The vent valve of our vacuum chamber has a KF25 flange (ISO 2861), but the chamber's port takes a bolted flange. This adapter bridges the two. One per machine, 20 a year.

Measured outward from the chamber wall, the bolted flange is a 304L disc with a 24 mm hole. Its back has a 27.1 mm socket, from 5 to 9.5 mm. A split ring with a 31 mm bore holds the disc, up to 13 mm out. Its six M6 x 25 screws sit on 58.7 mm, with heads that end 20.6 mm out.

The valve is held by a wing clamp, about 55 mm across, which reaches 6.6 mm back from the adapter's end face. It overlaps the screw heads, yet the screws must come out with the valve in place. The joint to the disc is permanent and must hold high vacuum, with no crevice open to the inside.

A permanent joint without an inner crevice means a weld made from the vacuum side. So the adapter is 304L, like the disc, and its 24 mm bore runs flush with the disc's hole, where the torch reaches the seam.

The tube is 27 mm outside, which fits the socket with 0.1 mm of play and passes the split ring with 2 mm all round. Its 1.5 mm wall is there for welding; 1 bar hardly loads it.

The screws set the length. To come free, an M6 x 25 must move out until its head ends about 44 mm from the wall. I put the KF25 face at 63 mm, so the clamp's back lies at 56.4 mm and 12 mm are left for fingers and key. From the socket's floor that makes a part 58 mm long.

The flange follows the standard, its back sloped at 15° for the clamp. All of it is turned from bar.

The part in CadQuery (millimetres):

```python
"""Vent adapter."""

import math
import cadquery as cq

EDGE = 0.3
WELD_SEAT = 5
KF = {16: (30, 17.2, 17, 18, 23), 25: (40, 26.2, 26, 28, 31)}
KF_RIM, KF_DEPTH, KF_SLOPE = 3, 2.5, math.tan(math.radians(15))
ADAPTER_L, ADAPTER_D, ADAPTER_BORE = 63, 27, 24


def section(*corners):
    """Half section of a round piece, from its corners as (diameter, z)."""
    return cq.Workplane("XZ").polyline([(d / 2, z) for d, z in corners]).close()


def kf_rim(size, tube_d, face=0, way=1):
    """Corners of a KF flange, from the floor of its recess round to its tube."""
    outside, recess = KF[size][:2]
    corners = [(recess, KF_DEPTH), (recess, 0), (outside, 0), (outside, KF_RIM), (tube_d, KF_RIM + (outside - tube_d) / 2 * KF_SLOPE)]
    return [(d, face + way * z) for d, z in corners]


adapter = (
    section(
        (ADAPTER_BORE, ADAPTER_L - KF_DEPTH),
        *kf_rim(25, ADAPTER_D, ADAPTER_L, -1),
        (ADAPTER_D, WELD_SEAT),
        (ADAPTER_BORE, WELD_SEAT),
    )
    .revolve(360, (0, 0, 0), (0, 1, 0))
    .faces("<Z")
    .edges(cq.selectors.RadiusNthSelector(-1))
    .chamfer(EDGE)
)

result = adapter
```
